We need the forked half of a hand-folded hinge in a pipette rack. Datum: hinge axis and mid-height, x along the beam.

The other half is a tongue, 15 thick and 25.5 in radius, between two 1 mm friction washers 40 across. A sleeve of 8 mm runs on the axis, and a 6 mm stop pin stands at x = -15. An M8 x 16 ball plunger points at the tongue's rim along x, 3 above the middle, and is screwed in from the shank's end before the fork goes into the beam.

The beam starts at x = 30 and has a hollow 26.2 square whose floor is 12.9 below the middle. M3 screws come from below at x = 47 and 64, and 3 mm spring pins at 37 and 74. Covers above and below plug into 5 mm rubber sockets at y = ±14.

With the rack straight and loaded, the hinge bends with 9 N m. Any sag shows at the far pipette, 496 mm from the rack's first hinge. Two per robot, 800 a year.

The fork has to be slim and stiff, so I mill it from steel C45 in one piece with its shank. Chemical nickel, 5 µm thick, keeps rust off; the model's sizes are those after plating.

The slot is 17 mm high, which is tongue plus washers, and goes back to x = 27.5, 2 mm behind the tongue's rim. To fit the hollow the whole piece is 25.8 high, and that leaves ears 4.4 mm thick. Each fork weighs 0.23 kg more than it would in aluminium, and at the rack's first hinge the two raise the 9 N m to 9.6. If this acts on opposite rims of the washers, each rim takes 240 N. At 47.5 mm from the ear's root this is 11.4 N m on 25.8 x 4.4² / 6 = 83 mm³: 137 MPa, well inside the 305 MPa at which normalised C45 yields.

It is stiffness that calls for steel. The same load bends the ear's end by 240 x 47.5³ / (3 x 210,000 x 183) = 0.22 mm. Over the washers' 40 mm this tilts the rack by 0.0056 rad, and the far pipette drops by up to 2.8 mm. 7075-T6 would be strong enough too, but its modulus is only 71,700 MPa: even with the lighter forks' 225 N the ear's end would bend by 0.61 mm, and the pipette would drop by up to 7.6 mm.

The shank reaches 50 mm into the beam. Two screws pull it onto the hollow's floor, and the spring pins, 37 mm apart, remove the play. The plunger's thread continues as an 8.5 mm bore to the shank's end for the screwdriver. Outline and cross holes are cut while the piece is solid, so both ears line up; the slot follows.

The model, in CadQuery:

```python
"""Rack fork, of steel C45. Sizes are those after nickel plating."""

import cadquery as cq

PITCH = {2: 0.4, 2.5: 0.45, 3: 0.5, 4: 0.7, 5: 0.8, 6: 1, 8: 1.25}
CORE = {2: 1.6, 2.5: 2.05, 3: 2.5, 4: 3.3, 5: 4.2, 6: 5, 8: 6.8}
SLIP = 0.02
PEG_SOCKET = (2.5, 5, 4)
LEAD_IN = 0.5
GLUE = 0.1
WIDE_CORNER = 5.5
FORK_SLOT = 17
FORK_R = 21
FORK_H = 12.9
SHANK_W = 25.8
SHANK_X = 27.5
SHANK_END = 80
SHANK_SCREWS = (47, 64)
SHANK_PINS, SPRING_PIN, SPRING_PIN_HOLE = (37, 74), (3, 10), 3.05  # two ISO 8752 pins, in H12 holes, set each shank in its beam without play
SLEEVE = (6.2, 8, 24)
STOP_R = 15
STOP_D = 6
PLUNGER = (8, 16)
PLUNGER_Z = 3
DOME_PEGS = [(0, -14), (0, 14)]


def turned(profile):
    """A solid of revolution about z through (radius, z)."""
    return cq.Workplane("XZ").polyline(profile).close().revolve(360, (0, 0), (0, 1))


def tapped(d, depth):
    """A blind tapped hole above z = 0, drilled three pitches deeper than its thread."""
    floor = depth + 3 * PITCH[d]
    return turned([(0, 0), (d / 2, 0), (d / 2, depth), (CORE[d] / 2, depth), (CORE[d] / 2, floor), (0, floor + 0.3 * CORE[d])])


def drilled(d, depth):
    """A hole above z = 0 that ends in the drill's point."""
    return turned([(0, 0), (d / 2, 0), (d / 2, depth), (0, depth + 0.3 * d)])


# A disc on the origin with a bar toward +x, and round corners between them.
fork = (
    cq.Workplane("XY")
    .circle(FORK_R)
    .extrude(FORK_H, both=True)
    .union(cq.Workplane("XY").box(SHANK_END, SHANK_W, 2 * FORK_H, centered=(False, True, True)))
    .edges("|Z")
    .filter(lambda e: 0 < e.Center().x < FORK_R)
    .fillet(WIDE_CORNER)
    .cut(cq.Workplane("XY").box(2 * SHANK_X, 2 * SHANK_X, FORK_SLOT))
)

# Sleeve bore with its lead-in, stop and dome pegs
bore = SLEEVE[1] + SLIP
fork = (
    fork.faces(">Z")
    .workplane(origin=(0, 0, FORK_H))
    .cskHole(bore, bore + 2 * LEAD_IN, 90)
    .faces(">Z")
    .workplane(origin=(0, 0, FORK_H))
    .pushPoints([(-STOP_R, 0)])
    .hole(STOP_D + SLIP)
    .faces(">Z")
    .workplane(origin=(0, 0, FORK_H))
    .pushPoints(DOME_PEGS)
    .hole(PEG_SOCKET[1] + GLUE)
)

# Plunger bore, wider behind the plunger
fork = fork.cut(
    cq.Workplane("YZ", origin=(SHANK_X, 0, PLUNGER_Z)).circle(PLUNGER[0] / 2).extrude(PLUNGER[1])
).cut(
    cq.Workplane("YZ", origin=(SHANK_X + PLUNGER[1], 0, PLUNGER_Z)).circle((PLUNGER[0] + 0.5) / 2).extrude(SHANK_END)
)

# Shank holes, from below
for x in SHANK_SCREWS:
    fork = fork.cut(tapped(3, 9).translate((x, 0, -FORK_H)))
for x in SHANK_PINS:
    fork = fork.cut(drilled(SPRING_PIN_HOLE, SPRING_PIN[1] - 1).translate((x, 0, -FORK_H)))

result = fork
```
